Four of these hold a robot's 5 mm thick computer deck above a fixed pulley. From the pulley's top face, the deck's underside is 25 mm up. The pulley has four M5 threads on a 92 mm circle, and the deck has matching countersunk holes. A 58 mm lock nut stands in the centre. The deck also carries a camera mast, and a 100 N knock on the camera, 453 mm above the pulley, tips the deck. Twenty posts are needed a year.

The knock makes 45 N m at the pulley. In the worst direction two opposite posts take it across 92 mm, which is 490 N each. One gets that in compression; at the other the screw takes it.

A tube with a screw through it suits this best: a single M5 clamps deck, post and pulley, and the post itself needs no thread. The bore is 5.5 mm and the length 25 mm. At 16 mm outside, the section is 177 mm² and the knock adds under 3 MPa, so strength doesn't set the diameter. The wide end face does: it gives the thin deck a firm seat round each countersink. It still stays 9 mm clear of the lock nut.

All four should be equally long, or the mast leans. They are turned, drilled and parted from 6061 bar in one run.

The model, in CadQuery:

```python
"""Deck post."""

import cadquery as cq

CLEAR = {3: 3.4, 4: 4.5, 5: 5.5, 6: 6.6}
TURRET_Z, TURRET_T = 167, 6
TURRET_TOP = TURRET_Z + TURRET_T
COLUMN_BEARING = (40, 68, 15)
RACE_SPACER_L = 30
HUB_DEPTH = 2 * COLUMN_BEARING[2] + RACE_SPACER_L
PULLEY_Z = TURRET_TOP + HUB_DEPTH + RACE_SPACER_L
PULLEY_T = 12
DECK_Z = 300


def sleeve(bore, outside, length, edge=0.3):
    return (
        cq.Workplane("XY")
        .circle(outside / 2)
        .circle(bore / 2)
        .extrude(length)
        .faces("<Z or >Z")
        .edges()
        .chamfer(edge)
    )


DECK_POST_L = DECK_Z - PULLEY_Z - PULLEY_T

result = sleeve(CLEAR[5], 16, DECK_POST_L)
```
